Each power module has three ring chokes standing upright on a circuit board, and each needs a foot that holds it and insulates it from the copper below, at up to 800 V and 120 °C. The choke weighs about 0.5 kg; its winding is 36 mm wide and ends below in a flat 11 mm long, which is glued to this part. Two wire pins of 2.5 mm diameter pass down to the board at (19.25, 10) and (-19.25, -10) mm from the middle, x being across the winding's width. The next choke stands 46 mm away along x, and 6,000 feet are used a year.

Heat and voltage together point to glass-epoxy laminate. I use 2 mm G10, drilled and routed from sheet, so there is no mould to pay for and nothing that softens at 120 °C.

The plate is 44 x 40 mm with rounded corners. Across, it must reach beyond the pins, whose outer edges are 20.5 mm from the middle, and still leave the neighbour free; 44 mm leaves a 2 mm gap at the 46 mm spacing.

Along the ring, the winding's flat is only 11 mm long. The plate runs on by 14 mm at each end, so glue can form a wedge under the curve and steady the 0.5 kg above.

The two holes are 2.6 mm, just 0.1 mm over the pins. The base therefore holds both pins in position while the choke is lowered into the board.

The model, in OpenSCAD:

```openscad
// Choke base.

$fn = 96;

RING_W = 27;
RING_BUILD = 4;
RING_BOW = 0.5;
CHOKE_BASE = [44, 40, 2];
LEAD_D = 2.5;
CHOKE_LEADS = [for (s = [-1, 1]) [s * (RING_W / 2 + RING_BOW + RING_BUILD + LEAD_D / 2), s * 10]];
size = [CHOKE_BASE[0], CHOKE_BASE[1]];
t = CHOKE_BASE[2];
corner_r = 3;

module board() {
    linear_extrude(height = t)
        difference() {
            offset(r = corner_r)
                square([size[0] - 2 * corner_r, size[1] - 2 * corner_r], center = true);
            for (p = CHOKE_LEADS)
                translate(p)
                    circle(d = LEAD_D + 0.1);
        }
}

board();
```
